- Holds a plate level above an instrument's deck; four posts carry each of two plates.
- Datum: the deck's top face. The underside of the plate above lies at 60 mm.
- Deck and plate have 4.5 mm holes on the post's axis. M4 screws reach 6 mm up from the deck and 10 mm down from the plate.
- Load: a few kilograms of equipment, and a hand that leans on the plate with 100 N sideways.
- Splashes of saline and disinfectant are possible.
- 2,400 a year. All posts under a plate must be equally long, since card slots stand on it.

A plain round post does this. I take 10 mm bright aluminium bar, so the outside needs no machining, and face it to 60 mm in the lathe, which sets the length that matters. It is left bare; how it stands the saline is to be tested.

Both ends are tapped M4, 12 mm deep. That takes the longer screw's 10 mm, and because both ends are alike the post can't be fitted upside down.

The hand's 100 N make 25 N a post, or 25 x 60 / 2 = 750 N mm at each end. After a 0.4 chamfer, the end face is a ring 9.2 by 4.5. It stays shut if the screw pulls with about 530 N, well within reach of an M4 screw.

The part in FreeCAD (millimetres):

```python
"""Post."""

import math
import FreeCAD as App
import Part
from FreeCAD import Vector

POST_D, POST_H, POST_THREAD = 10, 60, 12
PITCH = {3: 0.5, 4: 0.7, 5: 0.8, 6: 1, 10: 1.5}


def tan(degrees):
    return math.tan(math.radians(degrees))


def spun(points):
    """A profile of (radius, z) revolved about z."""
    corners = [Vector(x, 0, z) for x, z in points]
    face = Part.Face(Part.makePolygon(corners + corners[:1]))
    return face.revolve(Vector(0, 0, 0), Vector(0, 0, 1), 360)


def thread_profile(d, depth):
    """A blind tapped hole under z = 0: the thread, the drill's run-out and its point."""
    core, end = (d - PITCH[d]) / 2, -depth - 2 * PITCH[d]
    return [(0, 0), (0, end - core * tan(31)), (core, end), (core, -depth), (d / 2, -depth), (d / 2, 0)]


height = POST_H

r, chamfer_size = POST_D / 2, 0.4
pillar = spun([(0, 0), (r - chamfer_size, 0), (r, chamfer_size), (r, height - chamfer_size), (r - chamfer_size, height), (0, height)])
hole = spun(thread_profile(4, POST_THREAD))
pillar = pillar.cut(hole.translated(Vector(0, 0, height)))
pillar = pillar.cut(hole.rotated(Vector(0, 0, 0), Vector(1, 0, 0), 180))

result = pillar
Part.show(result)
```
